Please design the bearing for the upright pivot at a gate pillar. A steel arm, 10 mm thick, is fixed to the pillar. A fork with its legs 12 mm apart straddles the arm and swings by up to about 100° either way, carrying a bolt with a plain 9 mm shank through both legs. Your part sits in the arm, whose hole will be bored to suit, up to 14 mm. The bolt's nut draws the legs lightly against your part, and they must not rub on the arm.

Load across the bolt: 3,000 N at peak, 5,000 N in a stall. Along it come half the weight of a 10 kg ram and, as the gate pulls off the ram's axis, up to about 350 N in a stall. Both act at the fork's far end, 70 mm from the bolt, so they tip the fork as well. Movement is slow, greased and outdoors. Quantity: 16,000 a year.

The fork swings slowly under high load, which suits a greased phosphor bronze bush, turned and parted off the bar. Its bore is 9.1 mm on the 9 mm shank. Using the full 12 mm between the legs as length gives 5,000/(9 × 12) = 46 MPa on average in a stall. The load along the bolt, about 400 N at 70 mm, also tips the fork with 28 N m. If the bore took all of that, it would add 6 × 28,000/(9 × 12²) = 130 MPa at its ends, 176 MPa in all. Hard-drawn phosphor bronze bar yields at about 300 MPa, so the bush holds if it is turned from that, but its bore will wear first at the ends.

The outside is 12.04 mm, a press fit in a 12 mm hole, and the first 0.8 mm tapers to start it straight. A flange of 16 x 1.5 mm stops it against one face of the arm. With the arm 10 mm thick, the other end stands out by 0.5 mm. So the legs close on bronze at both ends and never reach the arm. The load along the bolt goes into the flange one way and into the press fit the other.

CAD program (build123d, mm):

```python
"""Post bush. Pressed into the pillar's arm; the bolt's plain shank turns in it, greased"""

from build123d import *

PRESS = 0.04
PIVOT_HOLE_D = 9.1
FORK_GAP = 12
POST_BUSH = (PIVOT_HOLE_D, 12, FORK_GAP, 16, 1.5)


def half_section(*points):
    """The half section of a round piece from its (radius, z) corners."""
    with BuildSketch(Plane.XZ) as section:
        Polygon(*points, align=None)
    return section.sketch


size = POST_BUSH

bore, outside, length, flange, thickness = size
r, end = (outside + PRESS) / 2, thickness - length
with BuildPart() as bush:
    revolve(half_section((bore / 2, end), (r - 0.3, end), (r, end + 0.8), (r, 0), (flange / 2, 0), (flange / 2, thickness), (bore / 2, thickness)), Axis.Z)

result = bush.part
```
